- One of two long feet that carry a sheet-steel equipment box on a vehicle's deck.
- Datum: the foot's centreline on the deck's top face, x = 0 at the box's middle.
- Box floor: flat 1.5 mm sheet, its underside 15 mm above the deck. The foot is welded to it. Crosswise ribs 20 mm wide, centred at x = -282 and 282, bring down the side walls' weight.
- Deck: reaches from x = -205 to 290, and 21 mm outward from the centreline.
- Three M8 bolts come up through the deck at x = -188, 90 and 188, their ends 10 mm above it. Nobody can hold a nut.
- A 6 mm locating pin stands 6 mm above the deck at x = 0.
- Load: 1 kN per foot on rough ground.
- Splashed from below. 400 a year.

A foot that only spaced the floor could be a solid bar, but this one must also hide three captive nuts. A shallow pan does both: open side up against the floor, flat side on the deck.

It is 1.5 mm DC01, laser-cut with four bends, 580 x 40 mm and 15 mm high. The length puts its ends under both ribs, so the walls' weight does not hang on thin floor sheet. In front it overhangs the deck by 85 mm, where the upright walls stiffen it. The 40 mm width stays 1 mm inside the deck's edge.

The 10.5 mm holes centre the spigots of M8 weld nuts, and the bolts' ends stay clear of the floor. A 7 mm hole drops easily over the pin. The pan's corners are welded shut against splashes.

CAD program (build123d, mm):

```python
"""Foot. z = 0 is the upper face of its flat side, 1.5 mm above the deck's top face."""

from build123d import *

SIDES = (-1, 1)
WELD_NUT_HOLE = 10.5  # takes the spigot of a DIN 929 M8 nut
SHEET = 1.5
CORNER_GAP = 0.1
FOOT_L, FOOT_W, FOOT_H, FOOT_Y, FOOT_BOLT_XS = 580, 40, 15, 80, (-188, 90, 188)  # a straight driver reaches each bolt from below
PINS = [(0, s * FOOT_Y) for s in SIDES]
PIN_HOLE = 7
CUT = Mode.SUBTRACT


def pads(length, width, z0, z1, points=((0, 0),), mode=Mode.ADD):
    with Locations(*[(x, y, (z0 + z1) / 2) for x, y in points]):
        Box(length, width, abs(z1 - z0), mode=mode)


def bores(d, points=((0, 0),), plane=Plane.XY, reach=1000):
    with Locations(*[plane.location * Pos(x, y) for x, y in points]):
        Cylinder(d / 2, 2 * reach, mode=CUT)


def bent_section(points, t):
    """Sheet of thickness t along a middle line, bent square at each corner to an inside radius of t."""
    middle = [Vector(p) for p in points]
    lefts = [Vector(0, 0, 1).cross((b - a).normalized()) for a, b in zip(middle, middle[1:])]
    mitres = [lefts[0], *(a + b for a, b in zip(lefts, lefts[1:])), lefts[-1]]
    skins = {s: [p + m * (s * t / 2) for p, m in zip(middle, mitres)] for s in SIDES}
    with BuildSketch() as section:
        Polygon(*skins[-1], *skins[1][::-1], align=None)
        for k in range(1, len(middle) - 1):
            inside = round(lefts[k - 1].cross(lefts[k]).Z)
            for s, radius in ((inside, t), (-inside, 2 * t)):
                fillet(section.vertices().sort_by_distance(skins[s][k])[0], radius)
    return section.sketch


def pan(length, width, depth):
    """A tray of box sheet, by its inside sizes: the floor's face on z = 0, four walls up to depth. The corners are welded shut."""
    with BuildPart() as tray:
        pads(length - 2 * SHEET, width - 2 * SHEET, -SHEET, 0)
        for turn, (across, along) in zip((0, 90, 180, 270), ((length, width), (width, length)) * 2):
            plane = Plane(Rot(0, 0, turn) * Plane.XZ.location)
            with BuildSketch(plane):
                add(bent_section([(across / 4, -SHEET / 2), ((across + SHEET) / 2, -SHEET / 2), ((across + SHEET) / 2, depth)], SHEET))
            extrude(amount=along / 2 - SHEET, both=True)
            with BuildSketch(plane):
                with Locations((across / 2, SHEET)):
                    Rectangle(SHEET, depth - SHEET, align=Align.MIN)
            extrude(amount=along / 2 - CORNER_GAP, both=True)
    return tray.part


with BuildPart() as foot:
    add(pan(FOOT_L - 2 * SHEET, FOOT_W - 2 * SHEET, FOOT_H - SHEET))
    bores(WELD_NUT_HOLE, [(x, 0) for x in FOOT_BOLT_XS])
    bores(PIN_HOLE, [(PINS[0][0], 0)])

result = foot.part
```
